Leaves and sand, up to 15 N when wet, collect in this part of a pool cleaner, which the owner lifts straight out, and which must hold 2 litres. Its datum is the centre of the intake on the ribs it stands on: a collar round the intake, 29.4 × 144.4 mm, rises 6 mm; the lid's floor lies 167 mm up, with a tapered lip of 104 × 192 mm reaching 4.5 mm down; and free room extends 57 mm ahead, 75 behind and 101 to each side. It carries a bail handle on 3 mm pins 157 mm up, a rubber flap over the intake screwed along a line 21.5 mm ahead at 0 and ±60 mm, and four snap-in filter panels 126 mm high, two 156 and two 68 mm wide at half height; 50,000 a year, with at most four mould slides.

Most of the wall has to be filter, so the body is a frame round four windows: 108 × 196 mm at the rim, 166 mm high, with 2.2 mm walls. PP is tough, light and stands pool water.

The walls taper by 2°, so the basket leaves the mould and lifts freely from its seat. About 2.7 litres remain with panels and handle fitted.

A chimney, 30 × 145 mm inside, drops over the intake's collar and ends 17 mm above the ribs. The flap lies on its top, so sand settles round it below the flap's edge and stays in when the pump stops. Three bosses on its front side take the flap's screws.

Four corner ribs stiffen the walls, and the folded handle rests on them. Four slides, one a side, form the walls and windows. The rim's inside meets the lid's tapered lip.

CAD program (FreeCAD, mm):

```python
"""Basket. x runs rearward from the front wheel axis, y to the right, z up from the pool floor; the brief's datum lies at (190, 0, 19)."""

import FreeCAD as App
import Part
from FreeCAD import Vector
from math import hypot, radians, tan

DRAFT = 1
LEAST_DRAFT = 0.6
PILOT_D = 2.8
BOSS_D = 8
GRIP = 13
PIN_D = 3
PIN_PLAY = 0.25
DUCT_Z = 186
SLOT_L, SLOT_W = 140, 25  # intake
BASKET_X, BASKET_Z, BASKET_SIZE, BASKET_DRAFT, BASKET_WALL = 190, (19, DUCT_Z - 1), (108, 196), 2, 2.2
WINDOW_Z, WINDOW_H, LONG_WINDOW, SHORT_WINDOW = 99, 126, 156, 68  # widths at half height
HANDLE_Z = 176
CHIMNEY_Z = 36
FLAP_HOLES = (-60, 0, 60)
FLAP_X = BASKET_X - SLOT_W / 2 - 9


def slope(angle):
    return tan(radians(angle))


def outline(centres, radius, z):
    """Arcs around the given centres, counterclockwise, joined by their outer tangents."""
    points = [Vector(x, y, z) for x, y in centres]
    following = points[1:] + points[:1]
    normals = [Vector(b.y - a.y, a.x - b.x, 0).normalize() for a, b in zip(points, following)]
    edges = []
    for i, (a, b) in enumerate(zip(points, following)):
        before, after = normals[i - 1], normals[i]
        middle = (before + after).normalize()
        edges.append(Part.Arc(a + before * radius, a + middle * radius, a + after * radius).toShape())
        edges.append(Part.LineSegment(a + after * radius, b + after * radius).toShape())
    return Part.Wire(edges)


def drafted(centres, radius, length, draft=DRAFT):
    """A prism on the XY plane that narrows as it leaves it; a negative length goes downward."""
    end_radius = radius - abs(length) * slope(draft)
    return Part.makeLoft([outline(centres, radius, 0), outline(centres, end_radius, length)], True, True)


def pad(spot, length, width, corner, height, draft=DRAFT):
    a, b = length / 2 - corner, width / 2 - corner
    return drafted([(-a, -b), (a, -b), (a, b), (-a, b)], corner, height, draft).translated(spot)


def peg(spot, d, length, draft=DRAFT):
    direction = Vector(0, 0, 1 if length > 0 else -1)
    return Part.makeCone(d / 2, d / 2 - abs(length) * slope(draft), abs(length), spot, direction)


def rectangle(x0, x1, y, t, z):
    """From x0 to x1, and t to each side of y."""
    corners = [Vector(x0, y - t, z), Vector(x1, y - t, z), Vector(x1, y + t, z), Vector(x0, y + t, z)]
    return Part.makePolygon(corners + corners[:1])


def basket_body(inset=0):
    (z0, z1), (length, width) = BASKET_Z, BASKET_SIZE
    return pad(Vector(BASKET_X, 0, z1), length - 2 * inset, width - 2 * inset, 10 - inset, z0 + inset - z1, BASKET_DRAFT)


def wall_plane(turn):
    """The inside of a wall at the window's middle, z outward: turn 0 is the rear wall, 90 the right one."""
    reach = BASKET_SIZE[turn // 90 % 2] / 2 - BASKET_WALL - (BASKET_Z[1] - WINDOW_Z) * slope(BASKET_DRAFT)
    middle = App.Placement(Vector(BASKET_X, 0, WINDOW_Z), App.Rotation(Vector(0, 0, 1), turn + 90))
    return middle * App.Placement(Vector(0, -reach, 0), App.Rotation(Vector(1, 0, 0), 90 + BASKET_DRAFT))


def window_centres(width, grow, radius):
    """The centres of the window's corner rounds."""
    h, lean = WINDOW_H / 2 + grow, WINDOW_H / 2 * slope(BASKET_DRAFT)
    w = width / 2 + grow - radius * hypot(1, lean / h)
    y = h - radius
    shift = lean * y / h
    return [(-w + shift, -y), (w - shift, -y), (w + shift, y), (-w - shift, y)]


def window(turn, width, grow=0):
    radius = max(3 + grow, 1)
    cutter = drafted(window_centres(width, grow, radius), radius, -BASKET_WALL - 1, BASKET_DRAFT + 1)
    place = wall_plane(turn) * App.Placement(Vector(0, 0, BASKET_WALL + 0.5), App.Rotation())
    return cutter.transformed(place.toMatrix())


WINDOWS = [(0, LONG_WINDOW), (180, LONG_WINDOW), (90, SHORT_WINDOW), (270, SHORT_WINDOW)]

floor, rest = BASKET_Z[0] + BASKET_WALL, HANDLE_Z - 4
height = CHIMNEY_Z - floor + 1
basket = basket_body().cut(basket_body(BASKET_WALL))

added = [pad(Vector(BASKET_X, 0, floor - 1), SLOT_W + 10, SLOT_L + 10, 8, height)]
for y in FLAP_HOLES:
    added.append(peg(Vector(FLAP_X, y, floor - 1), BOSS_D - 0.2, height))
    x, d = FLAP_X + 3.5, height * slope(DRAFT)
    added.append(Part.makeLoft([
        rectangle(x - 2, x + 2, y, 3.5, floor - 1),
        rectangle(x - 2 + d, x + 2 - d, y, 3.5 - d, CHIMNEY_Z),
    ], True, True))
for sx in (1, -1):
    for sy in (1, -1):  # corner ribs, which the folded handle lies on
        corners = [(BASKET_X + sx * 42, floor - 1, 1.7), (BASKET_X + sx * 43.5, rest, 0.6)]
        outer = [BASKET_X + sx * (BASKET_SIZE[0] / 2 - 1.2 - (BASKET_Z[1] - z) * slope(BASKET_DRAFT)) for _, z, _ in corners]
        y = sy * (LONG_WINDOW / 2 + 8)
        added.append(Part.makeLoft([rectangle(x, out, y, t, z) for (x, z, t), out in zip(corners, outer)], True, True))
for solid in added:
    basket = basket.fuse(solid)
basket = basket.removeSplitter()

removed = [pad(Vector(BASKET_X, 0, BASKET_Z[0]), SLOT_W + 5, SLOT_L + 5, 6, CHIMNEY_Z - BASKET_Z[0])]
# Holes for thread-forming screws, of the pilot diameter at half the usual grip.
for y in FLAP_HOLES:
    removed.append(peg(Vector(FLAP_X, y, CHIMNEY_Z), PILOT_D + GRIP * slope(LEAST_DRAFT), floor - CHIMNEY_Z, LEAST_DRAFT))
for turn, width in WINDOWS:
    removed.append(window(turn, width, 0.15))
removed.append(Part.makeCylinder((PIN_D + PIN_PLAY) / 2, 220, Vector(BASKET_X, -110, HANDLE_Z), Vector(0, 1, 0)))
for solid in removed:
    basket = basket.cut(solid)

result = basket.removeSplitter()
Part.show(result)
```
